Both faces of a 120 mm mains fan need a finger guard; at two per unit that makes 100,000 a year.

- Fan face: 120 mm square, bore 115 mm, holes on a 105 mm square for 3.9 mm screws that clamp the guard.
- The spinning hub, 64 mm across, starts 0.5 mm below the inlet face; the blades start about 3.2 mm below it.
- On the inlet side the guard lies between the fan and a plate with a 115 mm bore and four round bosses at the screws. It may hold them at most 5 mm apart, but may stand into the bore.
- On the outlet side it may stand at most 10 mm off the fan.
- ISO 13857: a slot of up to 6 mm needs 10 mm to the blades.
- A finger pushes with 50 N at the centre and must not touch the rotor.
- Self-extinguishing, V-0.

With only 5 mm between fan and plate, the 10 mm distance has to come from the bore. Rim and ears are 4.5 mm thick, and rings and spokes stand another 3.2 mm proud on the far side. From there to the inlet blades is 3.2 + 4.5 + 3.2 = 10.9 mm.

Seven rings at a 7.1 mm pitch, 1.3 mm wide, leave gaps of 5.8 mm. The four openings at the centre, over the hub, measure about 6.0 mm and need a check with a test finger. The spokes are 5.7 mm deep, and the two 3 mm wide ones run toward the screw ears. If those two alone carried 50 N as free beams, 25 x 117 / 4 over 16 mm³ would give 45 MPa. The narrower spokes and the rings help, but stress and deflection need a test.

One shape fits inlet and outlet, so one injection mould serves both. PC-ABS V0 parts flat through rings and spokes, with draft both ways.

The model, in FreeCAD:

```python
"""Guard, parted at z = 0: rim and ears bear on the fan at z = 4.5, rings and spokes stand proud to z = -3.2."""

import FreeCAD as App
import Part
from FreeCAD import Vector
from math import copysign, radians, sqrt, tan

WALL = 2
DRAFT = 1
PLAY = 0.3
GUARD_T, GUARD_PROUD, SPOKE_T, ARM_T, EAR_D, EAR_HOLE = 4.5, 3.2, 2.5, 3.4, 9, 4.5
RINGS, RING_PITCH, RING_W, RING_T = 7, 7.1, 1.3, 2.2  # slots under 6, over 10 from the blades: ISO 13857
FAN_PITCH = 105
FAN_BORE = 115

rim = FAN_BORE / 2 + WALL / 2
slope = tan(radians(2 * DRAFT))
ear = FAN_PITCH / sqrt(2)  # from the axis to an ear


def turned(shape, angle):
    return shape.rotated(Vector(0, 0, 0), Vector(0, 0, 1), angle)


def revolved(points):
    """Ring from a profile of (radius, z) points."""
    points = [Vector(r, 0, z) for r, z in points]
    face = Part.Face(Part.makePolygon(points + points[:1]))
    return face.revolve(Vector(0, 0, 0), Vector(0, 0, 1), 360)


def bar(start, end, width, depth):
    """Bar along x from z = 0 to depth, with draft on all four sides."""
    height, w = abs(depth), width / 2
    d = height * slope
    wedge = Part.makeWedge(start, 0, -w, -w + d, start + d, end, height, w, w - d, end - d)
    return wedge.rotated(Vector(0, 0, 0), Vector(1, 0, 0), copysign(90, depth))


# drawn with the ears on the x and y axes, turned into place at the end
w, d = WALL / 2, GUARD_T * slope
parts = [revolved([(rim - w, 0), (rim + w, 0), (rim + w - d, GUARD_T), (rim - w + d, GUARD_T)])]
w, up, down = RING_W / 2, RING_T * slope, GUARD_PROUD * slope
for k in range(RINGS):
    r = rim - (k + 1) * RING_PITCH
    parts.append(revolved([
        (r - w, 0), (r - w + down, -GUARD_PROUD), (r + w - down, -GUARD_PROUD),
        (r + w, 0), (r + w - up, RING_T), (r - w + up, RING_T),
    ]))

for depth, reach in ((SPOKE_T, rim), (-GUARD_PROUD, FAN_BORE / 2 - PLAY)):
    # narrow spokes stop at the innermost ring
    r = rim - RINGS * RING_PITCH
    core = Part.makeCone(r, r + abs(depth) * slope, abs(depth), Vector(0, 0, 0), Vector(0, 0, depth))
    spoke = bar(-reach, reach, WALL, depth)
    for angle in (45, 135):
        parts += turned(spoke, angle).cut(core).Solids

    # wide spokes cross in the middle
    spoke = bar(-reach, reach, 1.5 * WALL, depth)
    cross = spoke.fuse(turned(spoke, 90))
    if depth > 0:
        # the inner corners of the upper cross are rounded, from sharp at z = 0
        w = 1.5 * WALL / 2
        hub = Part.makeBox(2 * w, 2 * w, depth, Vector(-w, -w, 0))
        corner = Part.makeCone(0, depth * slope, depth, Vector(w, w, 0))
        rounded = hub.cut([turned(corner, angle) for angle in (0, 90, 180, 270)])
        cross = cross.cut(hub).fuse(rounded)
    parts += cross.removeSplitter().Solids

arm = bar(rim - RING_PITCH, ear, EAR_D - 1, ARM_T)  # wide arms from the first ring to the ears
boss = Part.makeCone(EAR_D / 2, EAR_D / 2 - GUARD_T * slope, GUARD_T, Vector(ear, 0, 0))
hole = Part.makeCylinder(EAR_HOLE / 2, GUARD_T + 2, Vector(ear, 0, -1))
holes = []
for angle in (0, 90, 180, 270):
    parts += [turned(arm, angle), turned(boss, angle)]
    holes.append(turned(hole, angle))

guard = parts[0].multiFuse(parts[1:]).cut(holes).removeSplitter()

result = turned(guard, 45)
Part.show(result)
```
